- Fills the room round a cold aluminium spacer, to keep heat and moist air away from it. From 4 to 70 °C.
- Datum: the spacer's axis, z from the floor of the plastic box round it.
- Box: at least 136 by 112 inside, up to z 40. Above that a lid, 135 by 111 inside. Two brass inserts, 4 across, come through the box's front wall at x ±56.5, z 20, and end at y -54.
- A cold plate closes the room at z 54.5.
- Between box and lid a sponge ring needs backing from inside. Its outer wall is 145 by 122 inside, and it is 8 wide when free and should be squeezed by about a third.
- The spacer's foot is 82 by 73; above it the column is 82 by 40. Wires run up behind it, within x ±13 and as far back as y 43. Four clamp screws with springs, 15 across, stand on the foot at (±21, ±28.5), up to z 22.5. All of this is in place first, so the filling goes on from above.
- Screw heads, 5.6 across and 2.4 high, stand on the floor at (±58, ±46).
- 600 units a year.

I fill the height with seven equal layers of 8 mm closed-cell foam. As drawn, one steel-rule die cuts all 4,200 a year, and the layers can go on in any order. Only back to front is wrong: the foot still passes, but the window then ends at y 36.7 and its edge presses on the wires. So the wider border, 19 mm, goes to the front. Together they are 56 mm in a room of 54.5, so the cold plate presses them shut.

The outline is 134 by 111.5. It drops into the box, where its front edge gives by 1.75 mm at the two inserts, and leaves the sponge ring 5.25 to 5.5 mm, which squeezes its 8 mm by about a third. For that the foam must be firmer than the sponge, or it gives way itself and the ring is squeezed less. In the middle of front and back that isn't enough, and the ring misses its third: the borders there, 19 and 12.75 mm wide, span the 82 mm window with only air behind them. Take foam ten times as firm as the sponge, and the rear border as a beam held at both ends: its stiffness is 32 × 10 × 8 × 12.75³ / 82.4⁴ = 0.12, against 4 / 8 = 0.5 for the ring, so it gives by about 2.2 of the 2.75 mm. The lid is 0.5 mm tighter than the foam from front to back, and presses its edges in by 0.25 mm each.

The window has to pass the foot and the wires, so it runs from y -36.7 to 43. Round the narrower column that leaves a pocket of still air. The clamp screws need that room in the lowest three layers. The upper four must change to a second, tighter shape, so that the column backs the ring through them: a window 0.2 mm clear of the column all round, with a slot 28 mm wide back to y 43 for the wires. That takes a second die, and these four go on last.

The lowest layer needs no holes for the screw heads: they sink into the foam.

CAD program (CadQuery, mm):

```python
"""Insulation. One layer, with its underside at z = 0. It goes on over the clamped and wired spacer, and backs the sponge ring, though too weakly in the middle of front and back; the screw heads on the box's floor sink into the lowest"""

import cadquery as cq

RACK_Z = 175
SINK_TOP = 104
MODULE, MODULE_T, MODULE_X = 40, 4, 21
LEDGE = (73, 11)                            # the spacer's foot, across and high
COLD_T = 10
SPACER_Z = SINK_TOP + MODULE_T
SPACER = (2 * MODULE_X + MODULE, MODULE, RACK_Z - COLD_T - SPACER_Z)
FOAM = (134, 111.5)
FOAM_T = 8


def span(u0, u1, v0, v1, r):
    """A rectangle between its four edges."""
    return (
        cq.Workplane("XY")
        .center((u0 + u1) / 2, (v0 + v1) / 2)
        .rect(abs(u1 - u0), abs(v1 - v0))
        .extrude(FOAM_T)
        .edges("|Z")
        .fillet(r)
    )


part = span(-FOAM[0] / 2, FOAM[0] / 2, -FOAM[1] / 2, FOAM[1] / 2, 4)
part = part.cut(span(-SPACER[0] / 2 - 0.2, SPACER[0] / 2 + 0.2, -LEDGE[0] / 2 - 0.2, 43, 0.5))

result = part
```
